- Turning column of an outdoor robot arm, between its upright axis J1 and its shoulder J2.
- Datum: J1's axis and the arm's foot, x toward the shoulder, z up.
- Below: a reducer flange of 488 mm with its top at z 260, 16 M12 screws on 456 mm. Its 420 mm body rises to z 335. On that stands its cover, 404 mm wide to z 347 and 338 mm to z 376, with a tube for the cables in the middle to z 382 and an 88 mm bearing tower at x 120, y 50 to z 453.
- J1's motor stands upright at x 120, y 50, flange at z 570.
- J2 lies along y at x 750, z 515. Its reducer's face is at y 25, with 12 M16 screws on 260 mm and a 12 mm dowel at x 880; its motor's flange is at y 55, from the other side.
- Both motors: 114.3 mm pilot, four M12 on 200 mm.
- A balancer pulls with 31 kN on a 35 mm pin at x -340, z 548, y -237.
- Cables rise inside to a box at x -235, y 30, z 622, on four M6 screws on 130 mm, and run on to J2's motor.
- A second harness, 34.5 mm thick, serves the arm beyond J2. It leaves to the rear through a bush at x -335, y -30, z 440, and is clamped to the column's outside.
- About 16.5 kN m at J1.
- Rain must not stand round the motor.
- 100 a year.

Seats face down, up and to both sides, and cables pass inside. One hollow casting holds all of that in line, and 100 a year pays for a pattern. Ductile iron gives stiffness and strong threads. Cores form beam, skirt and barrel, and the seats are milled from four sides.

A 490 mm skirt takes J1's reducer. The beam, with 15 mm walls, runs from it to a 384 mm barrel at the shoulder. J2's motor stands in a cup there. The cup's 30 mm floor carries the reducer on one side and the motor on the other, and one 114.34 mm bore centres both.

The balancer pulls on its pin 24 mm outside the boss, so the bore is 52 mm deep, and the pin's full diameter fills 48.5 mm of it. The 31 kN then press with 127 MPa at most at its mouth: 18 from the force and 109 from its moment.

Water in the well round J1's motor leaves by a 12 mm hole that falls at 15 degrees. Cables pass through 56 mm windows.

CAD program (build123d, mm):

```python
"""Column."""

import math
from bisect import bisect
from collections import namedtuple
from functools import cache
from itertools import accumulate
from build123d import *

X, Y, Z = Vector(1, 0, 0), Vector(0, 1, 0), Vector(0, 0, 1)
ORIGIN = Vector(0, 0, 0)
CUT = Mode.SUBTRACT
UP = (Align.CENTER, Align.CENTER, Align.MIN)
PITCH = {3: 0.5, 4: 0.7, 5: 0.8, 6: 1, 8: 1.25, 10: 1.5, 12: 1.75, 16: 2, 20: 2.5, 24: 3}
CLEAR = {3: 3.4, 4: 4.5, 5: 5.5, 6: 6.6, 8: 9, 10: 11, 12: 13.5, 16: 17.5, 20: 22, 24: 25}


def sin(angle):
    return math.sin(math.radians(angle))


def cos(angle):
    return math.cos(math.radians(angle))


def circle(centre, axis, pcd, count, start=None):
    """Points evenly round a bolt circle, half a step off the axes unless start is given."""
    u, v = (Y, Z) if abs(axis.X) > 0.9 else (Z, X) if abs(axis.Y) > 0.9 else (X, Y)
    start = 180 / count if start is None else start
    return [Vector(centre) + (u * cos(start + 360 * k / count) + v * sin(start + 360 * k / count)) * (pcd / 2) for k in range(count)]


def both(size, middle=0):
    return (middle + size, middle - size)


SHOULDER = Vector(750, 0, 515)  # J2 from J1
STOCK = 4  # machining stock on castings
PILOT_PLAY = 0.04  # of a motor's or a carrier's spigot in its bore
Servo = namedtuple("Servo", "flange length pilot pcd screw shaft shaft_length lip")
AXIS_SERVO = Servo(176, 225, 114.3, 200, 12, 35, 55, 18)
Reducer = namedtuple("Reducer", "carrier face body flange flange_from flange_to length pcd count screw out_pcd out_count out_screw bore pilot dowel")
J1_REDUCER = Reducer(380, 6, 420, 488, 25, 45, 120, 456, 16, 12, 310, 12, 16, 110, 140, 12)
J2_REDUCER = Reducer(300, 11, 340, 390, 45, 70, 130, 366, 16, 12, 260, 12, 16, 53, AXIS_SERVO.pilot + PILOT_PLAY, 12)  # in the same bore as its motor
BASE_HIGH = 215
COLUMN_ROWS = [(-410, -135, 150, 492, 585, 3.5), (-330, -160, 222, 440, 608, 4), (-170, -172, 252, 362, 620, 4), (0, -172, 256, 338, 626, 4),
               (200, -150, 240, 338, 642, 4), (400, -70, 208, 345, 676, 4), (550, 5, 176, 338, 694, 4), (750, 36, 134, 332, 698, 4)]
COLUMN_WALL = 15
SKIRT_D, SKIRT_LOW, SKIRT_TOP = 490, BASE_HIGH + J1_REDUCER.flange_to, 362
BARREL_D, BARREL_Y, CUP_D, CUP_FLOOR = 384, (25, 140), 296, 55
J1_MOTOR = Vector(120, 50, 570)
DRAIN_D, DRAIN_BOSS, DRAIN_LONG, DRAIN_FALL = 12, 30, 115, 15
DRAIN_AT, DRAIN_WAY = J1_MOTOR + Vector(0, -105, 8), Vector(0, -cos(DRAIN_FALL), -sin(DRAIN_FALL))
JUNCTION = Vector(-235, 30, 622)
TAIL_WINDOW, CUP_WINDOW, WINDOW_D = Vector(-170, -30, 440), Vector(550, 98, 530), 56
TAIL_MOUTH, TAIL_BOSS = TAIL_WINDOW - X * 165, (82, 55)  # the boss for the bush that grips the harness
BALANCER_Y, BALANCER_FOOT, BALANCER_PIN = -237, Vector(-340, 0, 548), 35
BALANCER_BOSS, BALANCER_SEAT = BALANCER_FOOT + Y * (BALANCER_Y + 24), 52  # the face round the column's pin, and the depth of its bore
SKIRT_NECK, SKIRT_RISE = 320, 52
COLUMN_TAPS = [Vector(x, y, z) for x, y in ((300, 227), (370, 214)) for z in both(35, SHOULDER.Z)]
GAUGE_WAY = Vector(cos(15), 0, sin(15))
GAUGE_AT = SHOULDER + Y * 70 + GAUGE_WAY * (BARREL_D / 2)
SKIRT_SLOPE = Vector(0, (SKIRT_D - SKIRT_NECK) / 2, SKIRT_RISE).normalized()
SKIRT_CLAMP = (Vector(0, -SKIRT_D / 2, SKIRT_TOP) + SKIRT_SLOPE * 30, X.cross(SKIRT_SLOPE), X)
Hole = namedtuple("Hole", "at axis d depth kind")  # axis points into the metal; kind: drill, ream, tap, blind ream, blind tap
Seat = namedtuple("Seat", "at axis d high inner fit", defaults=(0, False))  # a round face or bore; at lies on its floor, axis points out
Slot = namedtuple("Slot", "a b axis w high")  # a milled slot from a to b on its floor


def holes(points, axis, d, depth, kind="drill"):
    return [Hole(Vector(p), axis, d, depth, kind) for p in points]


def drill(wanted):
    """Cuts the holes. A blind thread is drilled three pitches deeper at its core size."""
    if not wanted:
        return
    bits = [Solid.make_cylinder(h.d / 2, h.depth + 0.5, Plane(h.at - h.axis * 0.5, z_dir=h.axis)) for h in wanted]
    bits += [Solid.make_cylinder((h.d - PITCH[h.d]) / 2, 3 * PITCH[h.d], Plane(h.at + h.axis * h.depth, z_dir=h.axis)) for h in wanted if h.kind == "blind tap"]
    add(bits, mode=CUT)


def machine(cuts):
    """Cuts seats and slots."""
    for c in cuts:
        if isinstance(c, Seat):
            rod(c.at, c.axis, c.d, c.high, CUT)
        else:
            a, b = Vector(c.a), Vector(c.b)
            with BuildSketch(Plane((a + b) / 2, x_dir=(b - a).normalized(), z_dir=c.axis), mode=Mode.PRIVATE) as slot:
                SlotCenterToCenter((b - a).length, c.w)
            extrude(slot.sketch, c.high, dir=c.axis, mode=CUT)


def rod(at, axis, d, length, mode=Mode.ADD, end_d=None):
    """A cylinder, or with end_d a cone, from at along axis."""
    with Locations(Plane(Vector(at), z_dir=axis)):
        if end_d is None:
            Cylinder(d / 2, length, align=UP, mode=mode)
        else:
            Cone(d / 2, end_d / 2, length, align=UP, mode=mode)


def outline(points, plane=Plane.XY):
    """A sketch through (u, v) or (u, v, corner radius)."""
    with BuildSketch(plane, mode=Mode.PRIVATE) as sketch:
        with BuildLine():
            Polyline(*[p[:2] for p in points], close=True)
        make_face()
        for p in points:
            if len(p) > 2 and p[2]:
                fillet(sketch.vertices().sort_by_distance((*p[:2], 0))[0], p[2])
    return sketch.sketch


def turned(points, at=ORIGIN, axis=Z, mode=Mode.ADD):
    """Revolves a profile of (radius, height) or (radius, height, corner radius) about axis."""
    across = axis.cross((X if abs(axis.X) < 0.9 else Y).cross(axis)).normalized()
    revolve(outline(points, Plane(Vector(at), x_dir=across, z_dir=across.cross(axis))), Axis(Vector(at), axis), mode=mode)


def section(x, y0, y1, z0, z1, n, mid, slope):
    """The outline across X at x, widest at height mid. n: 2 an ellipse, 6 nearly square. Both halves lean in by the draft."""
    y, half, edges = (y0 + y1) / 2, (y1 - y0) / 2, []
    for high in (z1 - mid, z0 - mid):
        lean = min(slope * abs(high), 0.6 * half)
        turns = [k * math.pi / 400 for k in range(401)]
        rise = [abs(math.sin(t)) ** (2 / n) if 0 < k < 400 else 0 for k, t in enumerate(turns)]
        fine = [Vector(x, y + (half - lean * r) * math.copysign(abs(math.cos(t)) ** (2 / n), math.cos(t)), mid + high * r) for t, r in zip(turns, rise)]
        run = [0, *accumulate((b - a).length for a, b in zip(fine, fine[1:]))]
        spots = [(bisect(run, s := run[-1] * k / 12) - 1, s) for k in range(1, 12)]
        points = [fine[0], *(fine[i] + (fine[i + 1] - fine[i]) * ((s - run[i]) / (run[i + 1] - run[i])) for i, s in spots), fine[-1]]
        ways = [Vector(0, -lean, way * high).normalized() * (run[-1] / 12) for way in (1, -1)]
        edges.append(Edge.make_spline(points, ways, parameters=list(range(13)), scale=False))
    return Wire(edges)


def barrel_end(row, depth):
    """Rows that close an end over depth as a barrel about Y."""
    x, y0, y1, z0, z1, n, mid = row
    return [(x + depth * (1 - math.sqrt(1 - f * f)), y0, y1, mid + (z0 - mid) * f, mid + (z1 - mid) * f, n, mid) for f in (0.2, 0.3, 0.4, 0.5, 0.6, 0.7, 0.8, 0.87, 0.93, 0.97, 1)]


def even(rows, count):
    """Rows at even steps, on curves that pass through the given ones and never overshoot them."""
    steps = [math.hypot(b[0] - a[0], max(abs(v - u) for u, v in zip(a[1:5], b[1:5]))) for a, b in zip(rows, rows[1:])]
    rates = [[(v - u) / h for u, v in zip(a, b)] for a, b, h in zip(rows, rows[1:], steps)]
    slopes = [rates[0], *([2 * p * q / (p + q) if p * q > 0 else 0 for p, q in zip(a, b)] for a, b in zip(rates, rates[1:])), rates[-1]]
    out = []
    for i in range(count):
        s, k = i * sum(steps) / (count - 1), 0
        while k < len(steps) - 1 and s > steps[k]:
            s, k = s - steps[k], k + 1
        t, h = s / steps[k], steps[k]
        out.append([(1 + 2 * t) * (1 - t) ** 2 * a + t * (1 - t) ** 2 * h * p + t * t * (3 - 2 * t) * b + t * t * (t - 1) * h * q for a, b, p, q in zip(rows[k], rows[k + 1], slopes[k], slopes[k + 1])])
    return out


def flowing(rows, wall=0, start=0, end=0, mid=0, at=Plane.XY, count=22, draft=2):
    """A smooth solid along X through rows (x, y0, y1, z0, z1, n), or with wall the room inside it. start, end: radius of a barrel that closes that end."""
    rows = [(x, y0 + wall, y1 - wall, z0 + wall, z1 - wall, n, mid) for x, y0, y1, z0, z1, n in rows]
    if start:
        rows = barrel_end(rows[0], start) + rows[1:]
    if end:
        rows = rows[:-1] + barrel_end(rows[-1], -end)[::-1]
    return Solid.make_loft([at * section(*r, math.tan(math.radians(draft))) for r in even(rows, count)])


def motor_screws(servo, at, axis):
    return circle(at, axis, servo.pcd, 4)


def case_screws(reducer, at, axis):
    return circle(at, axis, reducer.pcd, reducer.count)


def carrier_screws(reducer, at, axis):
    return circle(at, axis, reducer.out_pcd, reducer.out_count)


def carrier_dowel(reducer, at, across):
    return Vector(at) + across * (reducer.out_pcd / 2)


J1_CEILING = BASE_HIGH + J1_REDUCER.length + 3
JUNCTION_SCREWS = circle(JUNCTION, Z, 130, 4)
SKIRT_POCKETS = [(p, p * 1.1) for p in circle(ORIGIN, Z, SKIRT_D, J1_REDUCER.count, 0)]
COLUMN_CUTS = [Seat(Z * SKIRT_LOW, -Z, 500, STOCK + 1, 400), Seat(Z * J1_CEILING, -Z, J1_REDUCER.body + 0.1, J1_CEILING - SKIRT_LOW, 404, True),
               *[Slot(a + Z * (SKIRT_LOW + 36), b + Z * (SKIRT_LOW + 36), -Z, 36, 36) for a, b in SKIRT_POCKETS],
               Seat(J1_MOTOR, Z, 240, STOCK + 2, 90), Seat(J1_MOTOR - Z * 26, Z, AXIS_SERVO.pilot + PILOT_PLAY, 26, 90, True),
               Seat(JUNCTION, Z, 176, STOCK + 4, 60),
               Seat(SHOULDER + Y * BARREL_Y[0], -Y, BARREL_D + 4, STOCK + 24, 90), Seat(SHOULDER + Y * CUP_FLOOR, Y, CUP_D - 6, STOCK + 1, 90),
               Seat(SHOULDER + Y * (BARREL_Y[0] - 1), Y, AXIS_SERVO.pilot + PILOT_PLAY, CUP_FLOOR - BARREL_Y[0] + 1, 90, True),
               Seat(BALANCER_BOSS, -Y, 84, STOCK + 1), Seat(BALANCER_BOSS + Y * BALANCER_SEAT, -Y, BALANCER_PIN, BALANCER_SEAT, 0, True)]
COLUMN_HOLES = [*holes(case_screws(J1_REDUCER, Z * SKIRT_LOW, Z), Z, 12, 24, "blind tap"), *holes(motor_screws(AXIS_SERVO, J1_MOTOR, Z), -Z, 12, 26, "tap"),
                *holes(JUNCTION_SCREWS, -Z, 6, 13, "blind tap"), *holes(carrier_screws(J2_REDUCER, SHOULDER + Y * CUP_FLOOR, Y), -Y, CLEAR[16], CUP_FLOOR - BARREL_Y[0]),
                *holes(motor_screws(AXIS_SERVO, SHOULDER + Y * CUP_FLOOR, Y), -Y, 12, CUP_FLOOR - BARREL_Y[0], "tap"),
                *holes([carrier_dowel(J2_REDUCER, SHOULDER + Y * BARREL_Y[0], X)], Y, J2_REDUCER.dowel, CUP_FLOOR - BARREL_Y[0], "ream"),
                *holes(COLUMN_TAPS, -Y, 8, 7, "blind tap"), *holes([GAUGE_AT], -GAUGE_WAY, 6, 9, "blind tap"), *holes([SKIRT_CLAMP[0]], -SKIRT_CLAMP[1], 6, 9, "blind tap"),
                *holes([BALANCER_BOSS + Y * BALANCER_SEAT], Y, 10, 26, "tap"), *holes([DRAIN_AT + DRAIN_WAY * DRAIN_LONG], -DRAIN_WAY, DRAIN_D, DRAIN_LONG)]


@cache
def column_skin():
    with BuildPart() as skin:
        add(flowing(COLUMN_ROWS, mid=SHOULDER.Z, count=18))
        turned([(0, SKIRT_LOW - STOCK), (SKIRT_D / 2 - 2, SKIRT_LOW - STOCK), (SKIRT_D / 2, SKIRT_TOP, 25), (SKIRT_NECK / 2, SKIRT_TOP + SKIRT_RISE), (0, SKIRT_TOP + SKIRT_RISE)])
        turned([(0, BARREL_Y[0] - STOCK), (BARREL_D / 2, BARREL_Y[0] - STOCK), (BARREL_D / 2, BARREL_Y[1], 14), (0, BARREL_Y[1])], SHOULDER, Y)
        rod(BALANCER_BOSS - Y * STOCK, Y, 72, 100)
        rod(TAIL_MOUTH, X, *TAIL_BOSS)
        rod(JUNCTION - Z * 30, Z, 172, 30 + STOCK, end_d=164)
    return skin.part


@cache
def column_room():
    """The hollow of the beam, open through the skirt, under the J1 motor and the junction box, and for the cables under the tail and into the cup."""
    with BuildPart() as room:
        add(flowing([(-370, *COLUMN_ROWS[0][1:]), *COLUMN_ROWS[1:-1], (680, 26, 148, 334, 697, 4)], COLUMN_WALL, mid=SHOULDER.Z, count=16))
        turned([(0, -40), (BARREL_D / 2 + 16, -40), (BARREL_D / 2 + 16, BARREL_Y[0] + 18), (CUP_D / 2 + 22, BARREL_Y[0] + 24), (CUP_D / 2 + 22, 200), (0, 200)], SHOULDER, Y, CUT)
        rod(J1_MOTOR - Z * 25, Z, 276, 140, CUT)
        rod(DRAIN_AT, DRAIN_WAY, DRAIN_BOSS, DRAIN_LONG, CUT)
        rod(JUNCTION - Z * 26, Z, 160, 60, CUT)
        rod(BALANCER_FOOT + Y * BALANCER_Y, Y, 66, 96, CUT)
        rod(TAIL_MOUTH - X * 30, X, TAIL_BOSS[0] - 2, 64, CUT)
        turned([(0, SKIRT_LOW - STOCK - 1), (206, SKIRT_LOW - STOCK - 1), (206, SKIRT_TOP - 8, 15), (150, SKIRT_TOP + 36), (0, SKIRT_TOP + 36)])
        turned([(0, -40), (50, -40), (50, STOCK), (121, STOCK), (124, 100), (0, 100)], J1_MOTOR)
        rod(JUNCTION - Z * 50, Z, 70, 60)
        rod(TAIL_WINDOW, -X, WINDOW_D, 240)
        rod(CUP_WINDOW, X, WINDOW_D, 70)
    return room.part


@cache
def column_cup():
    """The cup in which the J2 motor stands."""
    with BuildPart() as cup:
        turned([(0, 10), (50, 10), (50, CUP_FLOOR + STOCK), (CUP_D / 2, CUP_FLOOR + STOCK), (CUP_D / 2 + 4, 175), (0, 175)], SHOULDER, Y)
    return cup.part


with BuildPart() as column:
    add(column_skin())
    add(column_room(), mode=CUT)
    add(column_cup(), mode=CUT)
    machine(COLUMN_CUTS)
    drill(COLUMN_HOLES)

result = column.part
```
